- Stiffens one hull of a small catamaran at X 924 and holds up the rim of the deck hatch. One goes in each hull, so ten a year.
- Datum: Y outboard from the boat's centreline, Z from the bottom's outside.
- Hull inside: floor at Z 2.5 from Y 82 to 175; the outer side flares 9.5°, the tunnel side leans 5° inboard and turns, with a 12.5 mm radius, onto the tunnel's roof at Z 78.5, inboard of Y 76; deck underside at about Z 131 at the edge. A 14 × 4 mm strip runs under that edge.
- Hatch rim: underside at Z 133.35, from Y 100 to 122.5. The hatch opening inboard of Y 100 stays clear.
- Foam block glued to the fore face: Y 102 to 189, Z 45 to 124.
- Electronics box: side at Y 62, with lugs out to Y 72 above Z 131.
- A 7 mm motor lead passes outboard of the box in each hull, and to port a 5 mm lead and two thin cores as well. All need holding.
- Bilge water must run aft.
- Load: half of a 100 N hand on the hatch.

The load is small, so the outline and its openings decide this piece. It is laser-cut from 4 mm plywood, which glues well to the shell, rim and foam, and it is varnished against bilge water.

The outer edge follows the hull's inside with a thin bond line and a notch for the strip under the deck. The top is cut to seat the hatch rim. Above Z 110 the inner edge stands at Y 100, flush with the opening, so it catches nothing lifted through.

Lower down, a knee reaches in to Y 69, still 7 mm from the box's side. It holds a 22 mm hole at Y 86, Z 93 for the leads, with 6 mm of wood on its inboard side and above. The knee stops well below the box's lugs.

An 8 mm radius notch at the floor lets water run aft. A 62 × 22 mm window above it saves weight and passes more water. Its top is at Z 40, so the foam keeps its full gluing face.

The part in FreeCAD (millimetres):

```python
"""Aft frame. Its knee carries the leads that pass the electronics box."""

import math

import FreeCAD as App
import Part
from FreeCAD import Vector

BEAM = 400
DEPTH = 134
WALL = 2.5
FLARE, TUNNEL_DRAFT = 9.5, 5
TUNNEL_Y, ROOF_Z, ROOF_R = 80, 76, 10  # the roof stays clear of the laden waterline
BILGE_R = 10
GLUE = 0.15
CROWN_RISE, CROWN_Y = 5, 138  # the flat crown's height above the deck edge, and its half width
MARGIN = 20
COAMING_Y = 125
COAMING_Z = 146
RIM_T = 10
PLY = 4
SHOULDER_PLAY = 2  # a wider bond line where the deck's shoulders curve
STRIP_W = 14
STRIP_DEPTH = WALL + 0.19
FRAME_INNER_Y = 100
LIMBER_Y, LIMBER_R, WINDOW, WINDOW_Z, WAY_AT, WAY_D = 128, 8, (62, 22), 29, (86, 93), 22  # ways through the frames for water and cables
FLOOR_Z = WALL + GLUE
RIM_Z = COAMING_Z - WALL - GLUE - RIM_T


def tan(degrees):
    return math.tan(math.radians(degrees))


def side_y(z):
    """Inside of the flared topsides, less a bond line."""
    return BEAM / 2 - (DEPTH - z) * tan(FLARE) - (WALL + GLUE) * math.hypot(1, tan(FLARE))


def tunnel_y(z):
    """Inside of the tunnel's wall, less a bond line."""
    return TUNNEL_Y - z * tan(TUNNEL_DRAFT) + (WALL + GLUE) * math.hypot(1, tan(TUNNEL_DRAFT))


def rounded(before, corner, after, r):
    """Poles of the curve that rounds a corner to its radius."""
    a, b = (before - corner).normalize(), (after - corner).normalize()
    turn = 180 - math.degrees(a.getAngle(b))
    leg, handle = r * tan(turn / 2), r * tan(turn / 4) * 4 / 3
    return [corner + a * leg, corner + a * (leg - handle), corner + b * (leg - handle), corner + b * leg]


def outline_face(outline):
    """The face within a closed outline of single points and curves of four poles."""
    edges = []
    for points, following in zip(outline, outline[1:] + outline[:1]):
        if len(points) > 1:
            curve = Part.BezierCurve()
            curve.setPoles(points)
            edges.append(curve.toShape())
        edges.append(Part.LineSegment(points[-1], following[0]).toShape())
    return Part.Face(Part.Wire(edges))


def slot(x, y, length, width):
    """A level slot through the frame, centred on x, y."""
    half, r = (length - width) / 2, width / 2
    a, b = Vector(x - half, y - r, 0), Vector(x + half, y - r, 0)
    c, d = Vector(x + half, y + r, 0), Vector(x - half, y + r, 0)
    wire = Part.Wire([
        Part.LineSegment(a, b).toShape(),
        Part.Arc(b, Vector(x + half + r, y, 0), c).toShape(),
        Part.LineSegment(c, d).toShape(),
        Part.Arc(d, Vector(x - half - r, y, 0), a).toShape(),
    ])
    return Part.Face(wire).extrude(Vector(0, 0, PLY))


# The frame is laid flat: x is the boat's y, y is its height
y, z = WAY_AT[0] - WAY_D / 2 - 6, WAY_AT[1] + WAY_D / 2 + 6

# Tunnel, bilges and topside
inset = WALL + GLUE
roof_z = ROOF_Z + inset
roof_corner = Vector(tunnel_y(roof_z), roof_z, 0)
keel_corner = Vector(tunnel_y(FLOOR_Z), FLOOR_Z, 0)
chine_corner = Vector(side_y(FLOOR_Z), FLOOR_Z, 0)
side_top = Vector(side_y(DEPTH), DEPTH, 0)
roof = rounded(Vector(0, roof_z, 0), roof_corner, keel_corner, ROOF_R + inset)
keel = rounded(roof_corner, keel_corner, chine_corner, BILGE_R - inset)
chine = rounded(keel_corner, chine_corner, side_top, BILGE_R - inset)

# Notch for the sheer strip
strip_z = DEPTH - STRIP_DEPTH - PLY - GLUE
strip_y = side_y(DEPTH - STRIP_DEPTH - PLY) - (2 * STRIP_W + 0.6) / 2

# Shoulder of the deck
edge, crown = DEPTH - inset, DEPTH + CROWN_RISE - inset
flat, margin = CROWN_Y - SHOULDER_PLAY, BEAM / 2 - MARGIN - SHOULDER_PLAY
shoulder = [
    Vector(margin, edge, 0),
    Vector(margin + 0.7 * (flat - margin), edge + 0.35 * (crown - edge), 0),
    Vector(flat + 0.2 * (margin - flat), crown, 0),
    Vector(flat, crown, 0),
]

seat_z = RIM_Z - GLUE  # seat of the hatch rim
outline = [
    roof,
    keel,
    chine,
    [Vector(side_y(strip_z), strip_z, 0)],
    [Vector(strip_y, strip_z, 0)],
    [Vector(strip_y, edge, 0)],
    shoulder,
    [Vector(COAMING_Y, crown, 0)],
    [Vector(COAMING_Y, seat_z, 0)],
    [Vector(FRAME_INNER_Y, seat_z, 0)],
    [Vector(FRAME_INNER_Y, z, 0)],
    [Vector(roof[0].x, z, 0)],
]
frame = outline_face(outline).extrude(Vector(0, 0, PLY))

# Inner end of the knee
frame = frame.cut(Part.makeBox(y, DEPTH, PLY))

frame = frame.cut(slot(LIMBER_Y, WINDOW_Z, *WINDOW))
for centre, r in (((LIMBER_Y, FLOOR_Z), LIMBER_R), (WAY_AT, WAY_D / 2)):
    frame = frame.cut(Part.makeCylinder(r, PLY, Vector(*centre, 0)))

result = frame
Part.show(result)
```
